This is the loose lever of a hand-pumped jack in a shop press. It also opens and shuts the jack's release valve.

- Pumping: it slides into a socket that clears a 23.4 mm round and is 61 mm long. The fulcrum is 9 mm from the socket's rear end, and the mouth 52 mm in front of the fulcrum.
- The pump resists with up to 265 Nm about the fulcrum, at the overload valve's limit and with friction. The hand should not need more than 500 N.
- Valve: a stem 11.5 mm thick sticks out of the jack, with a 5 mm cross pin 22 mm long, its centre 6 mm from the stem's end. The lever's end must go over the stem and turn the pin.
- Lies around in oily, damp workshops.
- One per press, 3,000 a year.

At 500 N the hand must be at least 530 mm from the fulcrum. A handle 640 mm long, pushed in flush with the socket's rear and gripped 40 mm from its end, gives about 590 mm and 449 N.

A tube does both jobs. Its 22 mm outside slides into the socket with 1.4 mm of play, less the coat, and its 16 mm bore passes over the valve's stem. Bending is worst at the socket's mouth: 449 N x 538 mm on 753 mm³ is 321 MPa. Mild steel would bend there, so the tube is C45 with a 3 mm wall.

A slot 6 mm wide and 10 mm deep, milled through both walls of one end, takes the 5 mm cross pin. That end goes into the socket for pumping, where bending is low. The tube is sawn, slotted and powder coated.

The part in FreeCAD (millimetres):

```python
"""Handle."""

import FreeCAD as App
import Part
from FreeCAD import Vector

HANDLE_D, HANDLE_WALL, HANDLE_LENGTH, SLOT_WIDTH, SLOT_DEPTH = 22, 3, 640, 6, 10


def tube(d, bore, length):
    origin, axis = Vector(0, 0, 0), Vector(1, 0, 0)
    outer = Part.makeCylinder(d / 2, length, origin, axis)
    return outer.cut(Part.makeCylinder(bore / 2, length, origin, axis))


# takes the release screw's cross pin
r = SLOT_WIDTH / 2
sides = Part.makePolygon([
    Vector(SLOT_DEPTH - r, r, -HANDLE_D),
    Vector(-SLOT_DEPTH, r, -HANDLE_D),
    Vector(-SLOT_DEPTH, -r, -HANDLE_D),
    Vector(SLOT_DEPTH - r, -r, -HANDLE_D),
])
end = Part.Arc(
    Vector(SLOT_DEPTH - r, -r, -HANDLE_D),
    Vector(SLOT_DEPTH, 0, -HANDLE_D),
    Vector(SLOT_DEPTH - r, r, -HANDLE_D),
).toShape()
slot = Part.Face(Part.Wire(sides.Edges + [end])).extrude(Vector(0, 0, 2 * HANDLE_D))

result = tube(HANDLE_D, HANDLE_D - 2 * HANDLE_WALL, HANDLE_LENGTH).cut(slot)
Part.show(result)
```
